Inside the foot of a hollow table leg, this piece takes the screws that hold the leg to its steel base. Four M8 screws come up from below at x ±80 and y ±22 from the foot's centre, and reach 28 mm above the foot's underside. They are tightened to 5 N m, and a person leaning on the table can add 0.7 kN of pull to each of two. The leg's flat sides grip the piece at seats 86 mm apart. Its ends meet thin curved skins, 126 mm from the centre at the foot's underside: the one at -x leans about 13° inwards as it rises, the other is upright within about 2°. The hollow above is free. The piece is glued in for good, so its threads must last through house moves. Each year 3,000 are made.

The screws must clamp the foot without relying on threads in wood. Four 10 mm holes go right through for M8 tee nuts, driven in from above with their flanges uppermost, so that tightening squeezes the block against the base.

At 5 N m a screw pulls about 3.1 kN. Under a 22 mm flange that is 10 MPa, which plywood bears, and its crossed layers resist splitting where the nut's prongs enter. A height of 24 mm puts the nut within reach of the 28 mm of screw.

The block is sawn 86 mm wide and about 252 mm long. Both ends are straight cuts, one at 13° and one nearly square. Over 24 mm the skins depart from straight by only about 0.1 mm, which glue fills. The holes are bored in a jig.

The part in FreeCAD (millimetres):

```python
"""Foot block: x along the table, y up the leg, z across it (the brief's y); the origin is the centre of the foot's underside."""

from math import asin, sqrt, tan
import FreeCAD as App
import Part
from FreeCAD import Vector

LEG_H = 575
LEG_T = 98
LEG_FOOT = 260
LEG_HEEL, LEG_TIP, TIP_H = 268, 378, 12  # its top runs from heel to blunt tip
BACK_R, BELLY_R = 900, 700  # the convex and the concave side
CHEEK_T, REBATE, SKIN_T, BLOCK_H = 12, 6, 4, 24  # hollow build
BLOCK_W = LEG_T - 2 * (CHEEK_T - REBATE)
FOOT_BOLTS = [(x, across) for x in (-80, 80) for across in (-22, 22)]
TEE_HOLE = 10  # for M8 tee nuts, whose flanges lie inside the leg, so that the bolts clamp the blocks


def arc_centre(start, end, radius):
    chord = Vector(*end) - Vector(*start)
    return Vector(*start) + chord * 0.5 + Vector(chord.y, -chord.x, 0).normalize() * sqrt(radius**2 - chord.Length**2 / 4)


def on_arc(centre, radius, y):
    return Vector(centre.x - sqrt(radius**2 - (y - centre.y) ** 2), y, 0)


BACK = arc_centre((-LEG_FOOT / 2, 0), (LEG_HEEL, LEG_H), BACK_R)
BELLY = arc_centre((LEG_FOOT / 2, 0), (LEG_TIP, LEG_H - TIP_H), BELLY_R)


def block_ends(y):
    """x of a block's two sawn ends at its lower and upper face: a chord of the back, at 45 degrees or less, and a tangent to the belly."""
    lean = asin((y + BLOCK_H / 2 - BELLY.y) / (BELLY_R + SKIN_T))
    middle = on_arc(BELLY, BELLY_R + SKIN_T, y + BLOCK_H / 2).x
    low, high = (on_arc(BACK, BACK_R - SKIN_T, h).x for h in (y, y + BLOCK_H))
    return [max(low, high - BLOCK_H), high], [middle + s * BLOCK_H / 2 * tan(lean) for s in (-1, 1)]


y = 0
bolts = FOOT_BOLTS

back, belly = block_ends(y)
corners = [(back[0], y), (belly[0], y), (belly[1], y + BLOCK_H), (back[1], y + BLOCK_H)]
outline = Part.makePolygon([Vector(px, py, -BLOCK_W / 2) for px, py in corners + corners[:1]])
wood = Part.Face(outline).extrude(Vector(0, 0, BLOCK_W))
holes = [Part.makeCylinder(TEE_HOLE / 2, BLOCK_H + 2, Vector(x, y - 1, across), Vector(0, 1, 0)) for x, across in bolts]
wood = wood.cut(holes)

result = wood
Part.show(result)
```
